This plate joins a robot's lifting column to its frame and holds the lift screw's lower bearing. Datum: screw axis (x, y) on the top face.

- Column, 180 mm square, on top: M10 threads, 30 deep, at (±77, ±59) and (±59, ±77); 8 mm dowels at (−78, −78) and (78, 78).
- Bearing 47 x 20.6 mm, flush with the top; thrust 14 kN down, and as much up when the lift is driven onto its lower buffers. The shaft passes below.
- Brake over it, whose flange holds the bearing down: three M5 screws of class 12.9 on an 84 mm circle, the first at +x.
- Two buffers with M8 studs, 12 long, at (0, ±65).
- Motor carrier 128 x 88 x 6.35 mm, its corners rounded to 5 mm, at (−54, 149), top 6.35 below the datum, sliding ±5 in y; M6 screws at ±54, ±25 from its middle. The belt below is changed through here.
- Frame: M12 threads at x −140 and 110, y −140 and 160.
- Floor opening: x −166 to 136, y −179 to 199.
- Moment 2.4 kN m. 300 a year.

The bearing sets the thickness. It needs 20.6 mm of seat and a lip under its outer ring, so 25.4 mm plate leaves a 4.8 mm lip. Thrust of 14 kN shears it over π × 47 × 4.8 = 709 mm², or 20 MPa. Thrust up goes through the brake's flange into its three M5 screws: 4.7 kN each, a third of their proof load of 13.8 kN.

S235 plate, 30 mm thick, is flame cut to 294 x 370 mm, 4 mm clear of the floor all round. Everything that locates is then machined: the top, down to 25.4 mm, so that the column stands square to the screw, the bearing's bore with 0.02 mm interference, and the dowels' places. One dowel gets a hole, the other a slot pointing at it, so hole spacing needs no tight tolerance.

The column's eight screws come from below in counterbores 10.5 mm deep, which keeps their heads inside the plate where it rests on the frame. 

The motor's pocket is 12.7 mm deep and runs out through the edge. It is longer than the carrier by its travel, and a window of 88 x 74 mm in its floor gives access to the belt.

The model, in FreeCAD:

```python
"""Foot plate. z = 0 is its top."""

import math
import FreeCAD as App
import Part
from FreeCAD import Vector


def sin(angle):
    return math.sin(math.radians(angle))


def cos(angle):
    return math.cos(math.radians(angle))


def tan(angle):
    return math.tan(math.radians(angle))


PITCH = {5: 0.8, 8: 1.25}
CORE = {5: 4.2, 8: 6.8}
CLEAR = {10: 11, 12: 13.5}
COUNTERBORE = {10: 17.5}
PRESS = 0.02
LEAD_IN = 0.5
DOWEL, DOWEL_L = 8, 30  # half of each lies in either piece
DOWEL_DEPTH, DOWEL_SLOT = DOWEL_L / 2 + 1.5, 12  # of two dowels, the first enters a hole, and the second a slot of this length that points at it
BEARER_LENGTH, BEARER_XS, BEARER_Y, BEARER_SCREW_Y = 370, (-140, 110), 10, 150  # carry the column
COLUMN_PORTS = [(sx * x, sy * y) for sx in (-1, 1) for sy in (-1, 1) for x, y in ((77, 59), (59, 77))]
COLUMN_DOWELS = [(-78, -78), (78, 78)]
FOOT_X0, FOOT_X1 = -162, 132
FOOT_T, FOOT_SINK = 25.4, 10.5
BUFFER_Y, BUFFER_STUD = 65, 12
THRUST_D = 47
THRUST_W = 20.6
THRUST_LIP = 3.5
SCREW_BRAKE_R, SCREW_BRAKE_ANGLES = 42, (0, 120, 240)
BELT_SPAN = 159
BELT_ANGLE = 110
LIFT_MOTOR_X, LIFT_MOTOR_Y = BELT_SPAN * cos(BELT_ANGLE), BELT_SPAN * sin(BELT_ANGLE)
PLATE_LENGTH, PLATE_WIDTH, PLATE_SINK = 128, 88, 12.7
PLATE_TRAVEL, PLATE_WINDOW = 5, (88, 74)
THRUST_SEAT = THRUST_D - PRESS


def corners(x, y):
    return [(-x, -y), (x, -y), (x, y), (-x, y)]


def rounded(w, h, r, depth):
    """A block with round corners, centred on z, from -depth to 0."""
    arcs = []
    for (x, y), start in zip(corners(w / 2 - r, h / 2 - r), (180, 270, 0, 90)):
        arcs.append(Part.makeCircle(r, Vector(x, y, -depth), Vector(0, 0, 1), start, start + 90))
    edges = []
    for arc, following in zip(arcs, arcs[1:] + arcs[:1]):
        edges.append(arc)
        a = arc.valueAt(arc.LastParameter)
        b = following.valueAt(following.FirstParameter)
        if a.distanceToPoint(b) > 1e-6:
            edges.append(Part.makeLine(a, b))
    return Part.Face(Part.Wire(edges)).extrude(Vector(0, 0, depth))


def drilled(x, y, d, z0, z1=0):
    return Part.makeCylinder(d / 2, z1 - z0, Vector(x, y, z0))


def drill_point(x, y, d, z, height):
    return Part.makeCone(0, d / 2, height, Vector(x, y, z - height))


def blind(x, y, d, depth, point=140):
    """A drilled or reamed hole that ends in the drill's point."""
    return [drilled(x, y, d, -depth), drill_point(x, y, d, -depth, d / 2 / tan(point / 2))]


def tapped(x, y, size, depth):
    """A blind thread, drilled three pitches deeper."""
    core, floor = CORE[size], depth + 3 * PITCH[size]
    return [
        drilled(x, y, size, -depth),
        drilled(x, y, core, -floor, -depth),
        drill_point(x, y, core, -floor, core / 2 * tan(20)),
    ]


FOOT_SCREWS = [(x, BEARER_Y + side * BEARER_SCREW_Y) for x in BEARER_XS for side in (-1, 1)]
PLATE_SCREWS = [(LIFT_MOTOR_X + x, LIFT_MOTOR_Y + y) for x, y in corners(54, 25)]

plate = rounded(FOOT_X1 - FOOT_X0, BEARER_LENGTH, 10, FOOT_T)
plate.translate(Vector((FOOT_X0 + FOOT_X1) / 2, BEARER_Y, 0))

# Seat of the thrust bearing, with its lead-in and lip
cuts = [
    Part.makeCone(THRUST_SEAT / 2, THRUST_SEAT / 2 + LEAD_IN, LEAD_IN, Vector(0, 0, -LEAD_IN)),
    drilled(0, 0, THRUST_SEAT, -THRUST_W, -LEAD_IN),
    drilled(0, 0, THRUST_D - 2 * THRUST_LIP, -FOOT_T, -THRUST_W),
]

for a in SCREW_BRAKE_ANGLES:
    cuts += tapped(SCREW_BRAKE_R * cos(a), SCREW_BRAKE_R * sin(a), 5, 13)
for y in (-BUFFER_Y, BUFFER_Y):
    cuts += tapped(0, y, 8, BUFFER_STUD + 2)

# Dowel hole, and the slot that points at it
first, second = [Vector(x, y, 0) for x, y in COLUMN_DOWELS]
cuts += blind(first.x, first.y, DOWEL, DOWEL_DEPTH)
toward = first - second
dowel_slot = rounded(DOWEL_SLOT, DOWEL, DOWEL / 2, DOWEL_DEPTH)
dowel_slot.Placement = App.Placement(second, App.Rotation(Vector(0, 0, 1), math.degrees(math.atan2(toward.y, toward.x))))
cuts.append(dowel_slot)

# Runs out through the foot plate's edge.
motor_pocket = rounded(PLATE_LENGTH + 4, PLATE_WIDTH + 4 * PLATE_TRAVEL + 4, 9, PLATE_SINK)
motor_pocket.translate(Vector(LIFT_MOTOR_X, LIFT_MOTOR_Y + PLATE_TRAVEL, 0))
window = rounded(*PLATE_WINDOW, 15, FOOT_T)
window.translate(Vector(LIFT_MOTOR_X, LIFT_MOTOR_Y - PLATE_TRAVEL, 0))
cuts += [motor_pocket, window]

for x, y in PLATE_SCREWS:
    cuts.append(drilled(x, y, 6, -FOOT_T))
# Counterbored from below
for x, y in COLUMN_PORTS:
    cuts.append(drilled(x, y, COUNTERBORE[10], -FOOT_T, FOOT_SINK - FOOT_T))
    cuts.append(drilled(x, y, CLEAR[10], FOOT_SINK - FOOT_T))
for x, y in FOOT_SCREWS:
    cuts.append(drilled(x, y, CLEAR[12], -FOOT_T))

for tool in cuts:
    plate = plate.cut(tool)

result = plate.removeSplitter()
Part.show(result)
```
